- Links the hinge of an opera-glass handle to its grip.
- Datum: the hinge pin's axis where it crosses the handle's axis; x runs along the handle.
- A Ø8.5 friction washer bears on the stem in a plane 1.3 mm behind the handle's axis, pressed with 190 N.
- Pin: Ø3.9 with flats 2.98 mm apart, reaching 1 mm past that plane. Then comes a Ø2 tail, to be riveted flush in a 90° seat of Ø3. The stem must turn the pin.
- The bridge's lug, behind the washer, reaches 4.75 mm from the pin's axis.
- Ferrule: hole Ø5.1, floor from x = 16 to 18.
- Grip: hole Ø5.2 from x = 18.2 to 32.7.
- Loads at x = 61: 15 N along the pin's axis; 40 N in the plane of swing, against a stop at x = 18.
- Visible, handled indoors; 300 a year.

I turn the stem from C360 brass bar, then mill flat and pocket and drill the hole in one clamping, so that the pin stands square to the flat.

The hinge end is a Ø6.4 ball, wider than the Ø5.4 shank, because the pin's pocket and hole weaken it. Across them, 15 N x 61 mm / 6.7 mm³ gives 137 MPa, against a typical yield of about 310.

The flat lies 1.3 mm behind the axis and runs 9 mm along the stem, ending in a 2 mm radius, well clear of washer and lug. The pocket is 3 x 4 mm and 1 mm deep, and keys the pin by its flats. A Ø2.1 hole with a 90° countersink takes the rivet.

Beyond x = 16 a Ø5 tang, 15.5 mm long, carries ferrule and grip. Two Ø4.4 grooves key the glue. At the first, the 40 N gives 40 x 35 / 8.4 mm³ = 167 MPa even if the grip carried nothing.

The model, in OpenSCAD:

```openscad
// Stem. The springs hold its flat on the front friction washer.

$fn = 96;
EPS = 0.01;

EDGE = 0.3; // chamfers
RELIEF_W = 0.9;
HINGE_PLAY = 0.1;
BALL_D = 6.4;
STEM_D = 5.4;
STEM_L = 16;
// the flat that faces the lug, behind the stem's axis
LAP_L = 9;
LAP_AT = 1.3;
LAP_ROUND = 2;
TANG = 5;
TANG_L = 15.5;
// they key the epoxy
TANG_GROOVE_D = 4.4;
TANG_GROOVES = [10, 12.5];
HINGE_HOLE = 4;
RIVET_D = 2;
RIVET_HEAD_D = 3;
// the pocket in the stem for the pin's flats
KEY_W = 3;
KEY_DEPTH = 1;
KEY_ROUND = 0.8;
SINK_AT = sqrt(pow(BALL_D, 2) - pow(RIVET_HEAD_D, 2)) / 2;
SINK_R = RIVET_HEAD_D / 2 + BALL_D / 2 - SINK_AT;

module rounded_rect(size, r) {
    offset(r) offset(delta = -r) square(size, center = true);
}

// The stem as turned, along z from the middle of its ball.
module stem_blank() {
    top = STEM_L + TANG_L;
    rotate_extrude()
        difference() {
            union() {
                intersection() {
                    circle(d = BALL_D);
                    translate([0, -BALL_D]) square([BALL_D, 2 * BALL_D]);
                }
                square([STEM_D / 2, STEM_L]);
                polygon([
                    [0, 0],
                    [TANG / 2, 0],
                    [TANG / 2, top - EDGE],
                    [TANG / 2 - EDGE, top],
                    [0, top]
                ]);
            }
            for (z = TANG_GROOVES)
                translate([TANG_GROOVE_D / 2, STEM_L + z])
                    square([TANG, RELIEF_W]);
        }
}

module lap() {
    translate([0, LAP_AT + BALL_D / 2, 0])
        rotate([90, 0, 90])
            linear_extrude(2 * BALL_D, center = true)
                rounded_rect([BALL_D, 2 * LAP_L], LAP_ROUND);
}

module key() {
    translate([0, LAP_AT + EPS, 0])
        rotate([90, 0, 0])
            linear_extrude(KEY_DEPTH + EPS)
                rounded_rect([KEY_W, HINGE_HOLE], KEY_ROUND);
}

module rivet_hole() {
    translate([0, -BALL_D / 2 - EPS, 0])
        rotate([-90, 0, 0]) {
            cylinder(d = RIVET_D + HINGE_PLAY, h = BALL_D);
            cylinder(r1 = SINK_R + EPS, r2 = 0, h = SINK_R + EPS);
        }
}

difference() {
    stem_blank();
    lap();
    key();
    rivet_hole();
}
```
